This hub joins a servo motor's shaft to the sun pinion of a planetary gearhead, at 3000 rpm and up to 7.5 N m in an emergency stop. With z = 0 at its motor end, a slit sleeve of 15.98 mm outside diameter on the motor shaft enters 21 mm, and the shaft's end reaches z = 23. A 20 mm bore bearing, 9 wide, sits from z = 13.5 to 22.5. The pinion's shank, 12 teeth of module 0.5, pressure angle 20 degrees and profile shift +0.4, cut 0.015 mm thin and 6.82 mm over the tips, is 6 mm long and stops on the hub at z = 29.5; from z = 26 on, the hub turns inside a 16 mm hole. Round the motor end there is a 48 mm bore. The grip must be tightened from outside, through a 6.5 mm key way at z = 5 that passes about 12 mm from the axis. Build rate is 400 a year.

A grip that is tightened from the side, with no key and no play, means a split hub. I turn it from 42CrMo4 and grind the bearing seat.

The first 12 mm are slit on both sides. A groove at z = 10 to 12 thins the wall to 1.5 mm there, so the two halves can close without bending the bearing seat. Two M4 screws cross the slit 12 mm from the axis, heads on opposite sides for balance. Each comes under the key way, half a turn apart. At about 5.6 kN each and a friction of 0.1 they hold 2 x 0.1 x 11.2 kN x 7 mm = 16 N m, less what closing the halves takes, against 7.5.

The pinion's hole is broached as a spline, 6.8 mm over its teeth, so the shank presses in 0.02 tight. The nose is 14 mm, 1 mm clear all round in its hole. A circlip groove secures the bearing.

CAD program (CadQuery, mm):

```python
"""Clamp hub. Grips the motor shaft and carries the sun; z = 0 faces the motor."""

import math
import cadquery as cq

CLEAR = {2.5: 2.9, 3: 3.4, 4: 4.5, 5: 5.5, 6: 7}
EDGE = 0.3  # broken edge
LEAD = 0.5  # lead-in of seats and shaft ends
K6 = 0.01  # a bearing seat over its nominal size
INPUT_BEARING = (20, 37, 9)
SHAFT_CLIP = {12: (1, 11.5, 1.1, 3.3, 1.8, 1.7, 3.3), 15: (1, 14.3, 1.1, 3.6, 2.2, 1.7, 3.3), 20: (1.2, 19, 1.3, 4, 2.6, 2, 3.6)}
ADAPTER_T = 20
PLUG_Z = 12
INPUT_L = 12
INPUT_BEARING_Z = 0.5
MODULE, PRESSURE_ANGLE, SHIFT = 0.5, 20, 0.4
BACKLASH = 0.015  # the pinion's teeth are this much thinner, and so are the spline's gaps that take them
SUN_TEETH = 12
PLANET_W = 11
CARRIER_L = 20
CLAMP_HUB_D, CLAMP_HUB_L, CLAMP_BORE, CLAMP_BORE_L, SLIT_W = 34, 10, 16, 23.5, 1.5
CLAMP_NECK_D, CLAMP_NECK_L, CLAMP_SHOULDER_D, CLAMP_TAIL = 19, 2, 23, 2.8
CLAMP_SCREW_X, CLAMP_SCREW_M, CLAMP_SEAT_Y, CLAMP_SINK_D = 12, 4, 4, 7.5
CLAMP_NOSE_D = 14
SUN_BEHIND = 1
SUN_BORE = 5.8
SPLINE_D = 6.8
X_CLAMP_HUB = PLUG_Z - CLAMP_HUB_L / 2
X_INPUT_BEARING = ADAPTER_T + INPUT_BEARING_Z
X_CARRIER = ADAPTER_T + INPUT_L + 1
X_PLANET = X_CARRIER + (CARRIER_L - PLANET_W) / 2
X_SUN = X_PLANET - SUN_BEHIND


def polar(radius, angle):
    return radius * math.cos(math.radians(angle)), radius * math.sin(math.radians(angle))


def chamfered(points):
    """A contour of (diameter, z) from corners (diameter, z) or (diameter, z, chamfer)."""
    out = []
    for i, (d, z, *size) in enumerate(points):
        if not size:
            out.append((d, z))
            continue
        for other in (points[i - 1], points[(i + 1) % len(points)]):
            length = math.hypot((other[0] - d) / 2, other[1] - z)
            out.append((d + (other[0] - d) * size[0] / length, z + (other[1] - z) * size[0] / length))
    return out


def turned(points):
    """A turned piece from the corners of its half section."""
    section = cq.Workplane("XZ").polyline([(d / 2, z) for d, z in chamfered(points)]).close()
    return section.revolve(360, (0, 0, 0), (0, 1, 0))


def groove(d0, d1, z, width):
    """A groove between two diameters, from z upward."""
    return turned([(d0, z), (d1, z), (d1, z + width), (d0, z + width)])


def gear_flank(teeth, shift, thicker, root, tip, steps=2):
    """Points (radius, degrees from the tooth's middle) up an involute flank."""
    alpha, pitch = math.radians(PRESSURE_ANGLE), MODULE * teeth / 2
    base = pitch * math.cos(alpha)
    half = (MODULE * (math.pi / 2 + 2 * shift * math.tan(alpha)) + thicker) / (2 * pitch) + math.tan(alpha) - alpha
    start = max(root, base)
    radii = [start + (tip - start) * k / steps for k in range(steps + 1)]
    return [(r, math.degrees(half - math.tan(math.acos(base / r)) + math.acos(base / r))) for r in radii]


def gear_outline(teeth, shift, thicker, root, tip):
    """Involute teeth, one of them on +x."""
    flank, step = gear_flank(teeth, shift, thicker, root, tip), 360 / teeth
    (foot, wide), (middle, half), (_, narrow) = flank
    outline = cq.Workplane("XY").moveTo(*polar(foot, -wide))
    for a in [k * step for k in range(teeth)]:
        outline = (
            outline
            .threePointArc(polar(middle, a - half), polar(tip, a - narrow))
            .threePointArc(polar(tip, a), polar(tip, a + narrow))
            .threePointArc(polar(middle, a + half), polar(foot, a + wide))
            .threePointArc(polar(root, a + step / 2), polar(foot, a + step - wide))
        )
    return outline.close()


CLAMP_SEAT_Z = X_INPUT_BEARING - X_CLAMP_HUB
CLAMP_SEAT_END = CLAMP_SEAT_Z + INPUT_BEARING[2] + CLAMP_TAIL
CLAMP_HUB_END = X_SUN - X_CLAMP_HUB
CLAMP_HUB_OUTSIDE = [
    (CLAMP_HUB_D, 0, EDGE), (CLAMP_HUB_D, CLAMP_HUB_L, EDGE), (CLAMP_SHOULDER_D, CLAMP_HUB_L), (CLAMP_SHOULDER_D, CLAMP_SEAT_Z),
    (INPUT_BEARING[0] + K6, CLAMP_SEAT_Z), (INPUT_BEARING[0] + K6, CLAMP_SEAT_END, EDGE), (CLAMP_NOSE_D, CLAMP_SEAT_END),
    (CLAMP_NOSE_D, CLAMP_HUB_END, LEAD)]
CLAMP_HUB_INSIDE = [(SUN_BORE, CLAMP_HUB_END, EDGE), (SUN_BORE, CLAMP_BORE_L), (CLAMP_BORE, CLAMP_BORE_L), (CLAMP_BORE, 0, LEAD)]
SPLINE = (SUN_TEETH, SHIFT, -BACKLASH, SUN_BORE / 2 - 0.05, SPLINE_D / 2)
CLAMP_HUB_GROOVES = [
    (CLAMP_SHOULDER_D, CLAMP_NECK_D, CLAMP_HUB_L, CLAMP_NECK_L),
    (INPUT_BEARING[0] + 1, SHAFT_CLIP[20][1], CLAMP_SEAT_Z + INPUT_BEARING[2], SHAFT_CLIP[20][2])]


def clamp_screw_cuts():
    """Two opposed screws across the slit, so that the hub stays in balance."""
    seat = cq.Workplane("XZ", origin=(CLAMP_SCREW_X, CLAMP_SEAT_Y, CLAMP_HUB_L / 2))
    cuts = [
        seat.circle(CLAMP_SINK_D / 2).extrude(-CLAMP_HUB_D / 2),
        seat.moveTo(CLAMP_SINK_D / 2, 0).rect(CLAMP_SINK_D, CLAMP_SINK_D).extrude(-CLAMP_HUB_D / 2),
        seat.circle(CLEAR[CLAMP_SCREW_M] / 2).extrude(CLAMP_SEAT_Y),
        seat.circle(CLAMP_SCREW_M / 2).extrude(CLAMP_HUB_D),
    ]
    return [cut.rotate((0, 0, 0), (0, 0, 1), turn) for turn in (0, 180) for cut in cuts]


hub = turned(CLAMP_HUB_OUTSIDE + CLAMP_HUB_INSIDE)
for size in CLAMP_HUB_GROOVES:
    hub = hub.cut(groove(*size))
hub = hub.cut(cq.Workplane("XY").box(CLAMP_HUB_D, SLIT_W, CLAMP_HUB_L + CLAMP_NECK_L, centered=(True, True, False)))
for screw_cut in clamp_screw_cuts():
    hub = hub.cut(screw_cut)
spline = gear_outline(*SPLINE).extrude(CLAMP_HUB_END - CLAMP_BORE_L).translate((0, 0, CLAMP_BORE_L))
hub = hub.cut(spline)

result = hub
```
